Each pump motor of a pool robot is held in an opening of its pod's ABS roof by this part, which also forms the seat of a sealed lid over the shaft. From the motor's front face, with z outward along the shaft and x through the screws, the roof's outer face is at z = 0 and its opening is 40 mm across with a 4 mm key slot on the x axis. The motor is 35.8 mm across and has a 13 mm boss, 4.5 mm high, and M3 holes at x = ±12.5. The lid rests at z = 11 mm; its 31.8 mm spigot carries a 2 mm O-ring, its 16.6 mm hub reaches down to z = 1.8, and two 3.5 mm tapping screws at x = ±30 hold lid and duct. Expect 80 °C at the motor, 25 kPa of water, 6 N of thrust and 0.085 N·m; 200,000 a year.

Heat and the weld choose the material. PC-ABS stays stiff at 80 °C, where plain ABS comes near softening, and still welds to an ABS roof.

A plate 3 mm thick lies on the roof. Under it runs a ridge 0.4 mm high at 22.7 mm radius, which melts into a closed ring under ultrasound. A keyed spigot, 39.8 mm across and 2 mm deep, sets place and angle first.

The motor's boss enters a 13.05 mm bore, and its screws pass through 3.4 mm holes. A recess round the bore leaves 1.6 mm of plate there and makes room for the lid's hub.

The neck rises to z = 11. Its 35 mm rebate leaves 1.6 mm round the lid's spigot, so the 2 mm ring is squeezed by a fifth. One half of the mould forms neck and pilot bore together, so that they run true. Two 7 mm bosses, tied to the neck by webs, take the tapping screws.

The part in OpenSCAD (millimetres):

```openscad
// Motor mount. Welded into a roof of the pod by ultrasound: the motor's seat,
// and a neck with a rebate for the lid's O-ring. Here z = 0 is the plate's
// outer face, 3 mm above the motor's front face.

$fn = 96;
eps = 0.01;

SIDES = [1, -1];
THICK = 3;  // the plate
LARGE_PILOT = 2.8;
LARGE_BOSS = 7;
DIRECTOR_W = 0.7;  // the ridge that melts in an ultrasonic weld
DIRECTOR_H = 0.4;
MOTOR_D = 35.8;
MOTOR_BOSS = 13;
MOTOR_SCREW = 12.5;
MOUNT_R = 23.5;
MOUNT_HOLE = 40;
MOUNT_KEY = 4;
HUB_D = 16.6;
HUB_LOW = -1.2;
NOZZLE_D = 35;
NOZZLE_H = 8;
DUCT_SCREW = 30;

// A drafted round boss or core pin: d across at z0, narrowing toward z1.
module pin(d, z0, z1, draft = 1) {
    high = abs(z1 - z0);
    translate([0, 0, z0])
        rotate([z1 > z0 ? 0 : 180, 0, 0])
            cylinder(h = high, r1 = d / 2, r2 = d / 2 - high * tan(draft));
}

// A drafted block, rib or pocket: w by l at z0, narrowing toward z1.
module block(w, l, z0, z1, draft = 1) {
    high = abs(z1 - z0);
    less = 2 * high * tan(draft);
    translate([0, 0, z0])
        rotate([z1 > z0 ? 0 : 180, 0, 0])
            linear_extrude(height = high, scale = [(w - less) / w, (l - less) / l])
                square([w, l], center = true);
}

// A body of revolution about z from its half section (r, z).
module turned(points) {
    rotate_extrude()
        polygon(points);
}

// The keyed opening in each roof; shrunk, it is the mount's spigot.
module mount_opening(grow, z0, z1) {
    translate([0, 0, z0])
        linear_extrude(height = z1 - z0) {
            circle(MOUNT_HOLE / 2 + grow);
            translate([MOUNT_HOLE / 2, 0])
                square(MOUNT_KEY + 2 * grow, center = true);
        }
}

r = NOZZLE_D / 2;
ridge = MOUNT_R - 0.8;

difference() {
    union() {
        translate([0, 0, -THICK])
            linear_extrude(height = THICK) {
                circle(MOUNT_R);
                hull()
                    for (side = SIDES)
                        translate([side * DUCT_SCREW, 0])
                            circle(d = 10);
            }

        difference() {
            mount_opening(-0.1, -THICK - 2, -THICK + eps);
            pin(MOTOR_D + 0.8, -THICK, -THICK - 3, -3);
        }

        turned([
            [r - 1.45, -1],
            [r + 2.7, -1],
            [r + 2.5, NOZZLE_H],
            [r + 0.5, NOZZLE_H],
            [r, NOZZLE_H - 0.8],
            [r - 0.03, NOZZLE_H - 3],
            [r - 1.35, NOZZLE_H - 3]
        ]);

        // bosses for the duct's screws
        for (side = SIDES) {
            translate([side * DUCT_SCREW, 0, 0])
                pin(LARGE_BOSS, NOZZLE_H, -1, -1);
            translate([side * (r + 6), 0, 0])
                block(9, 2, -1, NOZZLE_H - 1);
        }

        // melts into the roof
        turned([
            [ridge - DIRECTOR_W / 2, 0.1 - THICK],
            [ridge - 0.05, -THICK - DIRECTOR_H],
            [ridge + 0.05, -THICK - DIRECTOR_H],
            [ridge + DIRECTOR_W / 2, 0.1 - THICK]
        ]);
    }

    for (side = SIDES) {
        translate([side * DUCT_SCREW, 0, 0])
            pin(LARGE_PILOT + 0.1, NOZZLE_H + 1, -0.5, 0.5);
        translate([side * MOTOR_SCREW, 0, 0])
            pin(3.4, 1, -THICK - 1, 0);
    }

    pin(MOTOR_BOSS + 0.05, 1, -THICK - 1, 0);
    pin(HUB_D + 0.8, HUB_LOW - 0.2, 1, -1);
}
```
